The ports of a vacuum tee have rotatable CF40 flanges: a loose bolt ring turns round a fixed sealing piece, which is the part wanted here. Depths count back from the ring's front face.

- Ring: recess 48.3 mm across and 7.6 mm deep, then a 39 mm bore. It must turn freely and bear on the back of this part.
- Tube: 38.1 × 1.65 mm, 304L, ending at 5 mm depth. The joint to it must be vacuum-tight and permanent.
- Gasket: flat copper, 48.1 mm outside, 37 mm inside, 2 mm thick. The mating flange has the standard CF40 edge, 41.9 mm across, 0.65 mm deep, with a 20° outer flank; this side must match. The two flange faces meet when tight.
- Load: six bolts at 6.5 kN each, 39 kN in all.
- Service: 1e-11 mbar inside, bakes at 400 °C, helium leak rate below 1e-9 mbar L/s.

Quantity: 900 a year.

Copper has to be cut by an edge that stays sharp and true, on a piece that also welds to a 304L tube. I turn it from 304L, with the knife edge and the 48.2 mm outside diameter in one chucking so that they are concentric.

The edge's tip is 0.65 mm below the flange face. With the faces together, the two tips are 1.3 mm apart and each bites (2 − 1.3) / 2 = 0.35 mm into the gasket. Inside the edge the floor drops to 1.2 mm, clear of the copper.

The ring bears on the back between 39 and 47.2 mm diameter: 39,000 N / 555 mm² = 70 MPa. The edge, at 41.9 mm, lies over this band with solid steel between, so the bolt force passes straight through.

A 38.4 mm socket takes the tube up to a step at 5 mm depth, where the bore narrows to 35 mm. There it is welded from inside. A bead at the back would foul the ring, which clears the tube by only 0.45 mm.

The model, in OpenSCAD:

```openscad
// Flange insert.

$fn = 192;

CF_BORE = 35;
RECESS_FLOOR = 1.2;
KNIFE_D = 41.9;
KNIFE_DEPTH = 0.65;
KNIFE_ANGLE = 20;
KNIFE_BACK = 0.2;
INSERT_D = 48.2;
INSERT_DEPTH = 7.6;
SOCKET_D = 38.4;
SETBACK = 5;  // flange face to tube end
EDGE = 0.5;   // small chamfers

// The CF40 sealing face, from the bore out to that diameter.
function knife_edge(out_d) =
    let (fall = (out_d - KNIFE_D) / 2 * tan(KNIFE_ANGLE))
    [
        [CF_BORE / 2, -RECESS_FLOOR],
        [KNIFE_D / 2 - KNIFE_BACK, -RECESS_FLOOR],
        [KNIFE_D / 2, -KNIFE_DEPTH],
        [out_d / 2, -KNIFE_DEPTH - fall]
    ];

rotate_extrude()
    polygon(concat(
        [
            [INSERT_D / 2, EDGE - INSERT_DEPTH],
            [INSERT_D / 2 - EDGE, -INSERT_DEPTH],
            [SOCKET_D / 2, -INSERT_DEPTH],
            [SOCKET_D / 2, -SETBACK],
            [CF_BORE / 2, -SETBACK]
        ],
        knife_edge(INSERT_D)
    ));
```
